A cabinet door of 1.5 mm stainless sheet, 600 mm wide, closes on a foam seal. Two hinges on one side and two latches on the other hold it shut. Between them the sheet would bow and let water in. This part stiffens the door across its width, once near each latch.

- It goes on the inside of the door.
- The seal's inner edges are 560 mm apart, and the door frame's face is 22.5 mm behind the sheet.
- Two upright stiffeners, 3 mm thick and 18 mm deep, cross it 175 mm to either side of the centre. They go in afterwards, from the inside of the door, and must reach the sheet too.
- The cabinet is washed down.
- 40 a year.

Depth stiffens far better than thickness, so the rail is a flat strip standing on edge: 540 mm long, 18 mm deep and 3 mm thick. Its second moment, 3 × 18³ / 12 = 1,458 mm⁴, equals that of a 1.5 mm sheet more than 5 m wide. It leaves 10 mm to the seal at each end and 4.5 mm to the door frame.

It is laser-cut from 304, the door's own material, so the welds don't start rust.

At the two crossings it has notches 3.3 mm wide from the free edge to just past half its depth. An upright with matching notches slides over it, and both then lie on the sheet. The notches are the weak places, with 8.85 mm of depth left. The uprights don't support the rail there: they reach neither hinges nor latches, and hand it their share of the seal's push. The second moment falls to 3 × 8.85³ / 12 = 173 mm⁴, about an eighth, but only over the 3.3 mm of each notch, so the rail bows little more for it.

CAD program (CadQuery, mm):

```python
"""Door rail, drawn lying flat: the edge on y = 0 goes on the door's sheet, and x = 0 is the middle of the door's width."""

import cadquery as cq

DOOR_RIB = (18, 3)
DOOR_RAIL_L = 540
UPRIGHT_Y = 175

crossings = (-UPRIGHT_Y, UPRIGHT_Y)

depth, t = DOOR_RIB
notches = (
    cq.Workplane("XY")
    .pushPoints([(x, depth) for x in crossings])
    .rect(t + 0.3, depth + 0.3)
    .extrude(t, both=True)
)
rib = (
    cq.Workplane("XY")
    .box(DOOR_RAIL_L, depth, t, centered=(True, False, True))
    .cut(notches)
)

result = rib
```
